A toy blaster carries an open sight on the arch above its dart drum. The drum lifts out upward, so the sight has to get out of the way.

Datum: the hinge pin's axis.
- Pin 2 mm, 20 long, fixed in two lugs 12.5 mm apart.
- The arch's top lies 6.5 mm above the pin; the sight stands on it, its front face 17.8 mm ahead of the pin.
- The arch is 6 mm deep and leans back 15°: its top runs from 8 to 2 mm ahead of the pin, its underside from 9.3 to 3.3 mm. The underside is hollow, 32.3 mm in radius: it lies 1.7 mm above the pin in the middle and 1.1 mm above it 6 mm to either side.
- It folds back 35° and must stop there against the arch.
- It stays wherever it is set. A small O-ring, 1.8 × 1 mm, may be used on the pin.
- A child pushes 5 N against its top edge.
- The player looks through it: a frame some 40 mm wide with an aiming mark.
- Volume 100,000 a year; at most one side action in the mould.

The frame is a 41 mm circle cut flat at top and bottom to 31 mm, 4.5 mm deep, with a 2 mm rim. Inside it, bars 1.6 mm wide hold a 20 mm square and reach into it, the lower one as far as its middle, as the aiming mark. The lower bar is 3 mm high because it carries the arm.

The arm, 12 mm wide, lies on the arch and reaches down behind it to the pin. A 5 N push at the top gives 5 × 31 = 155 N mm where it leaves the frame. At 2.45 mm thick that is 13 MPa, safe in ABS. A toe below the arm meets the arch after 35° and ends the fold.

The knuckle's bore is 2.3 mm at its wide end and, with its draft, 2.07 mm at the other, still loose on the pin. At the wide end a 3.6 mm seat leaves the O-ring 0.8 mm of room for its 1 mm cord, and that squeeze is the friction. The part is injection moulded, drawn front to back, with one side pin for bore and seat.

The part in CadQuery (millimetres):

```python
"""Sight. The origin is the middle of its lower front edge."""

import math
import cadquery as cq

DRAFT = 1
SLIGHT = 0.6
PIN_D = 2
SIGHT_D = 41
SIGHT_H = 31
SIGHT_T = 4.5
SIGHT_RIM = 2
SIGHT_BAR = 1.6
SIGHT_BOX = 20
SIGHT_TONGUE = 12
SIGHT_PIVOT = (17.8, -6.5)
SIGHT_KNUCKLE = 2.9
SIGHT_FOLD = 35
KNUCKLE_BORE = PIN_D + 0.3
SIGHT_GAP = SIGHT_TONGUE / 2 + 0.25
RING_SEAT_D = 3.6
RING_SEAT_X = SIGHT_TONGUE / 2 - 1.2


def polar(r, angle, about=(0, 0)):
    return about[0] + r * math.cos(math.radians(angle)), about[1] + r * math.sin(math.radians(angle))


def sight_arm():
    """It lies on the arch and reaches down behind it; the toe meets the arch when the sight is folded."""
    (y, z), r = SIGHT_PIVOT, SIGHT_KNUCKLE
    toe = [polar(reach, 180 + angle + SIGHT_FOLD, SIGHT_PIVOT) for reach, angle in ((r + 0.1, -24), (6, -10), (6, 4))]
    side = [(SIGHT_T, 0), (y - 1.6, -0.12), (y - r + 0.2, z + 1), *toe, (y + 1, z - r - 1), (y + r, z - 1), (y + r - 0.5, 1), (y + 0.5, 2.2), (SIGHT_T, 2.45)]
    width = cq.Workplane("ZX", origin=(0, SIGHT_T, -5)).rect(20, SIGHT_TONGUE).extrude(25 - SIGHT_T, taper=SLIGHT)
    return cq.Workplane("YZ").polyline(side).close().extrude(10, both=True).intersect(width)


def knuckle_bore(end):
    """The bore for the pin, drafted for its core, and the seat of the O-ring."""
    start = RING_SEAT_X + 0.5
    bore = cq.Workplane("ZY", origin=(start, *SIGHT_PIVOT)).circle(KNUCKLE_BORE / 2).extrude(start + SIGHT_GAP, taper=SLIGHT)
    seat = cq.Workplane("YZ", origin=(RING_SEAT_X, *SIGHT_PIVOT)).circle(RING_SEAT_D / 2).extrude(end - RING_SEAT_X)
    return bore.union(seat)


middle, box = SIGHT_H / 2, SIGHT_BOX / 2
back = cq.Workplane("XZ", origin=(0, SIGHT_T, 0))


def outline(low, by, depth, draft):
    """A disc cut off flat at the bottom and the top, drafted from the back toward the front."""
    high = SIGHT_H - by
    disc = back.center(0, middle).circle(SIGHT_D / 2 - by).extrude(depth, taper=draft)
    band = back.center(0, (low + high) / 2).rect(50, high - low).extrude(depth, taper=draft)
    return disc.intersect(band)


def rounded_square(size, radius):
    return back.center(0, middle).rect(size, size).extrude(2.5).edges("|Y").fillet(radius)


# the graticule
frame = rounded_square(SIGHT_BOX, 2.5).cut(rounded_square(SIGHT_BOX - 2 * SIGHT_BAR, 2.5 - SIGHT_BAR))
post = back.center(0, (1 + middle) / 2).rect(SIGHT_BAR, middle - 1).extrude(2.5)
low, high = middle + box / 2, SIGHT_H - 1
top_arm = back.center(0, (low + high) / 2).rect(SIGHT_BAR, high - low).extrude(2.5)
inner, outer = box / 2, SIGHT_D / 2 - 1
side_arms = (
    back.pushPoints([(-(inner + outer) / 2, middle), ((inner + outer) / 2, middle)])
    .rect(outer - inner, SIGHT_BAR)
    .extrude(2.5)
)

result = (
    outline(0, 0, SIGHT_T, DRAFT)
    .cut(outline(SIGHT_RIM + 1, SIGHT_RIM, SIGHT_T + 1, -3))  # the lower bar is deeper, to carry the tongue
    .union(frame)
    .union(post)
    .union(top_arm)
    .union(side_arms)
    .union(sight_arm())
    .cut(knuckle_bore(10))
)
```
